Two ball bearings carry a robot's wheel hub, and something must keep them apart. Requirements:

- The bearings are 6902 size. The facing sides of their inner rings are to be 21 mm apart. These rings are 15 mm in the bore and 19.2 mm outside; the outer rings begin at 19.6 mm.
- The hub between them is 15 mm in diameter for 1.5 mm at each end and 14.4 mm in the middle. The part turns with it.
- Circlips in the fixed housing stand between the bearings, one beside each outer ring. Their lugs reach inward to 9.9 mm from the axis.
- The outer rings have 0.2 mm of end float against those circlips, and some of it must remain.
- It takes the push of the press when the second bearing is fitted, up to about 2 kN.
- Eight a year.

The part is a plain sleeve, but its length matters. If it were more than 0.2 mm short, the outer rings would clamp on the circlips and load the balls. It is therefore parted off and then faced to 21 mm in a collet, which also keeps the ends parallel.

The outside diameter is 17.5 mm. That touches only the inner rings and runs 9.9 - 8.75 = 1.15 mm inside the circlips' lugs.

The bore is 15.1 mm: it slides over the hub by hand and is centred by the two short lands. Chamfers of 0.3 mm at both ends of the bore help it on.

After the chamfers each end face has π/4 x (17.5² - 15.7²) = 47 mm², so 2 kN gives 43 MPa. 6061-T6 bar is strong enough and quick to turn.

The part in FreeCAD (millimetres):

```python
"""Bearing spacer. As wide as the shoulder on the hub that backs the outer bearing, so that it touches the inner rings only."""

import FreeCAD as App
import Part
from FreeCAD import Vector

SMALL_LEAD_IN = 0.3
BEARING_BORE = 15
BEARING_W = 7
INNER_BEARING_Z, OUTER_BEARING_Z = 1.5, 29.5  # near sides of the two 6902-2RS, from the back of their housing
SPACER_Z = INNER_BEARING_Z + BEARING_W
SPACER_L, SPACER_BORE = OUTER_BEARING_Z - SPACER_Z, BEARING_BORE + 0.1  # it spaces the inner rings, and leaves the outer ones 0.2 of end float
HUB_SHOULDER_D = 17.5


def turned(*corners):
    """A half section in the XZ plane, from (radius, z) corners."""
    points = [Vector(r, 0, z) for r, z in corners]
    return Part.Face(Part.makePolygon(points + points[:1]))


bore, outside = SPACER_BORE / 2, HUB_SHOULDER_D / 2
section = turned((bore + SMALL_LEAD_IN, 0), (outside, 0), (outside, SPACER_L), (bore + SMALL_LEAD_IN, SPACER_L), (bore, SPACER_L - SMALL_LEAD_IN), (bore, SMALL_LEAD_IN))
spacer = section.revolve(Vector(0, 0, 0), Vector(0, 0, 1), 360)

result = spacer
Part.show(result)
```
